A vacuum winch pulls silicon crystals on a 3.5 mm tungsten cable, which must always leave at the same point. The drum therefore moves along its shaft as it turns.

- Cable travel 4,550; pull up to 4.4 kN; drive torque 520 N m
- Shaft: a 40 mm ball spline. Its nut is 64 across and 86 long, with a flange of 106 and four M10 on 86
- A fixed bronze nut, thread 70 across and 36 long, shifts the drum. With the drum in its middle position, this thread lies 84 to 120 from the winding's middle, opposite the spline nut's flange
- Housing: 352 wide inside, the cable's exit in its middle
- From its middle position the drum moves 19 toward the fixed nut and 33 away
- Vacuum, clean argon, no common grease
- 30 a year

The cable leaves at one point only if the drum shifts by exactly one groove a turn. So groove and hub thread share a pitch of 5, and both are turned in one chucking from 316L bar, which is clean in vacuum.

With the cable's middle on 140, forty times its thickness, the travel takes 10.3 turns. I cut 16, so four always stay on and hold the cable's end by friction. The groove is 1.2 deep and 2.1 wide at its root, and neighbouring turns lie 1.5 apart. Flanges of 154 keep the cable on; a 4.2 hole in one takes its end.

The hub is 70 across and reaches 145 from the middle, threaded over its last 85. At the far end of the stroke 28 mm of thread still engage.

The spline nut sinks into a seat of 64.05 from the other side, under the winding. That saves length, and its flange passes the torque by four M10 screws.

The model, in CadQuery:

```python
"""Drum, with its axis along z, the winding's middle at z = 0 and the threaded hub toward -z.

The hub shifts it by one groove a turn, so the cable always leaves it at the middle of the housing.
"""

from math import radians, tan
import cadquery as cq

DRUM_D = 140
DRUM_PITCH = 5
CABLE_D = 3.5
DRUM_TURNS, DRUM_GROOVE, DRUM_L = 16, (1.2, 2.1), 100  # the groove's depth and its width at the root
CABLE_HOLE = 4.2
SPLINE_D = 40
SPLINE_NUT_D = 64
SPLINE_NUT_L = 86
SPLINE_HOLES = (86 / 2, 45, 360, 4)  # radius, start angle, angle, count
DRUM_END = DRUM_L / 2 + 6


def boss(d, lo, hi):
    return cq.Workplane("XY", origin=(0, 0, lo)).circle(d / 2).extrude(hi - lo)


def drum_blank():
    root, half = DRUM_D - CABLE_D, DRUM_TURNS * DRUM_PITCH / 2
    body = (
        boss(root - 1, -DRUM_L / 2, DRUM_L / 2)
        .union(boss(root + 2 * DRUM_GROOVE[0], -half, half))
        .union(boss(70, -145, 0))
    )
    for z in (-DRUM_L / 2 - 6, DRUM_L / 2):
        body = body.union(boss(DRUM_D + 14, z, z + 6))
    spline_holes = (
        cq.Workplane("XY", origin=(0, 0, DRUM_END - 26))
        .polarArray(*SPLINE_HOLES)
        .circle(10 / 2)
        .extrude(26)
    )
    cable_hole = boss(CABLE_HOLE, DRUM_L / 2, DRUM_L / 2 + 6).translate((0, DRUM_D / 2 + 1, 0))
    return (
        body.cut(boss(SPLINE_D + 4, -145, DRUM_END))
        .cut(boss(SPLINE_NUT_D + 0.05, DRUM_END - SPLINE_NUT_L - 2, DRUM_END))
        .cut(spline_holes)
        .cut(cable_hole)  # the cable's end is swaged behind it; four turns always stay on
    )


(depth, tip), r, start = DRUM_GROOVE, (DRUM_D - CABLE_D) / 2, -(DRUM_TURNS + 1) * DRUM_PITCH / 2
mouth = tip / 2 + (depth + 0.5) * tan(radians(30))
path = cq.Wire.makeHelix(DRUM_PITCH, DRUM_PITCH, r)
turn = (
    cq.Workplane("XZ")
    .polyline([(r, -tip / 2), (r + depth + 0.5, -mouth), (r + depth + 0.5, mouth), (r, tip / 2)])
    .close()
    .sweep(path, isFrenet=True)
)

result = drum_blank()
for k in range(DRUM_TURNS + 1):
    result = result.cut(turn.translate((0, 0, start + k * DRUM_PITCH)))
```
